A toy arm's turret has upright plates that must stand on a flat deck, and this part joins the two without tools. Taking the layer border at the deck's top as datum, the deck offers two holes 12.7 mm apart, and the upright plate's pins enter level, 6.35 mm above the border and directly over those holes; all holes in the set are 4.2 mm with a recess 5.4 mm wide and 1 mm deep at both ends, in pieces 6.15 mm thick with 0.1 mm of play to each border. The overhanging arm lifts each joint with about 2 N for as long as it stands, children rebuild it at least 20 times, and 800,000 are needed a year, a quarter of them to hang the claw in the same way.

The part needs two holes for the level pins and a way to grip the deck below. Separate pins would be two more loose pieces at each joint, so I mould two snap pegs onto the sole, straight under the holes.

The pegs decide the material. Their legs are 0.9 mm thick and spring in 0.47 mm as the barb passes the hole, a strain of over 3%. Acetal takes that repeatedly; ABS would whiten. The barb's steep 80 degree ramp holds the steady lift and still lets go under a firm pull.

The body is 24.9 mm long and 6.15 mm thick, flat where it stands on the deck and rounded above. Pockets from both faces leave a 1.5 mm web. Pegs, slots and pockets all open along one pull with the parting at mid-thickness, so 800,000 a year come from a mould without slides.

The part in FreeCAD (millimetres):

```python
"""Corner connector. The origin is the middle of the first level hole, 6.35 mm above the border at the deck's top; +Y points up."""

import FreeCAD as App
import Part
from FreeCAD import Vector
from math import cos, radians, sin, tan

P = 12.7
LAYER = 6.35
PLAY = 0.2  # a beam is this much thinner than its layer, so that neighbours turn freely
T = LAYER - PLAY
HALF = 6.1  # from a hole to the beam's edge
HOLE = 4.2
SEAT, SEAT_DEPTH = 5.4, 1.0  # counterbore for a pin's flange or barb
WEB = 1.5
DRAFT = 1
POCKET = [(2.45, 0.6), (2.45, 1.9), (5.2, 4.7)]  # right half of the pocket, from the middle between two holes
GROOVE_R, GROOVE_W, GROOVE_ARC = 4.4, 1.05, 120
SHANK = 4.1
BARB, BARB_WIDTH, BARB_RAMP, SLOT = 5.0, 2.4, 80, 2.3
TIP_SUNK = 0.15  # the tip stays under the beam's face when the flange is pushed home
FLANGE = 5.1

ORIGIN = Vector(0, 0, 0)
X = Vector(1, 0, 0)
Z = Vector(0, 0, 1)


def line(a, b):
    return Part.LineSegment(a, b).toShape()


def arc(a, b, c):
    return Part.Arc(a, b, c).toShape()


def drafted(outline, start, end):
    """The outline drawn out from one height to another, its walls leaning in by the draft."""
    inset = abs(end - start) * tan(radians(DRAFT))
    wires = [outline(0).translated(Z * start), outline(inset).translated(Z * end)]
    return Part.makeLoft(wires, True, True)


def pin_hole():
    hole = Part.makeCylinder(HOLE / 2, T, Vector(0, 0, -T / 2))
    seats = [Part.makeCylinder(SEAT / 2, 2 * SEAT_DEPTH, Vector(0, 0, z - SEAT_DEPTH)) for z in (-T / 2, T / 2)]
    return hole.multiFuse(seats)


def pocket_outline(inset):
    points = [Vector(x, y, 0) for x, y in POCKET] + [Vector(-x, y, 0) for x, y in reversed(POCKET)]
    corners = []
    for i, point in enumerate(points):
        before = Z.cross((point - points[i - 1]).normalize())
        after = Z.cross((points[(i + 1) % len(points)] - point).normalize())
        corners.append(point + (before + after) * (inset / (1 + before.dot(after))))
    return Part.makePolygon(corners + corners[:1])


def groove_outline(inset):
    """A slot along an arc around a hole, with round ends."""
    def polar(r, angle):
        return Vector(r * cos(radians(angle)), r * sin(radians(angle)), 0)

    w = GROOVE_W / 2 - inset
    inner, outer = GROOVE_R - w, GROOVE_R + w
    a, b = 90 - GROOVE_ARC / 2, 90 + GROOVE_ARC / 2
    return Part.Wire([
        arc(polar(outer, a), polar(outer, 90), polar(outer, b)),
        arc(polar(outer, b), polar(GROOVE_R, b) + polar(w, b + 90), polar(inner, b)),
        arc(polar(inner, b), polar(inner, 90), polar(inner, a)),
        arc(polar(inner, a), polar(GROOVE_R, a) + polar(w, a - 90), polar(outer, a)),
    ])


def pocket(outline):
    """One of the pockets that core a beam out, as it is sunk into the upper face."""
    return drafted(outline, T / 2 + 0.1, WEB / 2)


def peg():
    """A snap peg along +X from a layer's border: a flange, a solid shank, and two legs with a ramped barb."""
    face = LAYER - PLAY / 2
    tip, catch, ramp = face - TIP_SUNK, face - SEAT_DEPTH, (BARB - SHANK) / 2 / tan(radians(BARB_RAMP))
    profile = [
        (-PLAY, 0), (-PLAY, FLANGE / 2), (SEAT_DEPTH, FLANGE / 2), (SEAT_DEPTH, SHANK / 2),
        (catch, SHANK / 2), (catch + ramp, BARB / 2), (tip, SHANK / 2 - 0.05), (tip, 0), (-PLAY, 0),
    ]
    wire = Part.makePolygon([Vector(x, 0, r) for x, r in profile])
    body = Part.Face(wire).revolve(ORIGIN, X, 360)
    root = SEAT_DEPTH + 0.05
    slot = Part.makeBox(LAYER, SLOT, 2 * BARB, Vector(root, -SLOT / 2, -BARB))
    above = Part.makeBox(LAYER, 2 * BARB, BARB, Vector(root, -BARB, BARB_WIDTH / 2))
    below = Part.makeBox(LAYER, 2 * BARB, BARB, Vector(root, -BARB, -BARB_WIDTH / 2 - BARB))
    return body.cut(slot.multiFuse([above, below])).removeSplitter()


def corner_outline(inset):
    """Round above its holes, and flat where it stands on the piece that takes its pegs."""
    left, right = -HALF + inset, P + HALF - inset
    bottom, top = -LAYER + PLAY / 2 + inset, HALF - inset
    r = HALF - 0.5 - inset
    k = r * cos(radians(45))
    y = top - r
    return Part.Wire([
        line(Vector(left, bottom, 0), Vector(right, bottom, 0)),
        line(Vector(right, bottom, 0), Vector(right, y, 0)),
        arc(Vector(right, y, 0), Vector(right - r + k, y + k, 0), Vector(right - r, top, 0)),
        line(Vector(right - r, top, 0), Vector(left + r, top, 0)),
        arc(Vector(left + r, top, 0), Vector(left + r - k, y + k, 0), Vector(left, y, 0)),
        line(Vector(left, y, 0), Vector(left, bottom, 0)),
    ])


# The outline, drafted both ways from the parting plane
upper = drafted(corner_outline, 0, T / 2)
body = upper.fuse(upper.mirror(ORIGIN, Z))

# Pin holes, and the same pockets in both faces
edge, end = pocket(pocket_outline), pocket(groove_outline)
pockets = []
for tool in (edge, edge.mirror(ORIGIN, Z)):
    pockets += [tool.rotated(ORIGIN, Z, turn).translated(X * (P / 2)) for turn in (0, 180)]
for tool in (end, end.mirror(ORIGIN, Z)):
    pockets += [tool.rotated(ORIGIN, Z, 90), tool.rotated(ORIGIN, Z, -90).translated(X * P)]
holes = [pin_hole().translated(X * x) for x in (0, P)]
body = body.cut(holes + pockets)

pegs = [peg().rotated(ORIGIN, Z, -90).translated(Vector(x, -LAYER, 0)) for x in (0, P)]

result = body.multiFuse(pegs).removeSplitter()
Part.show(result)
```
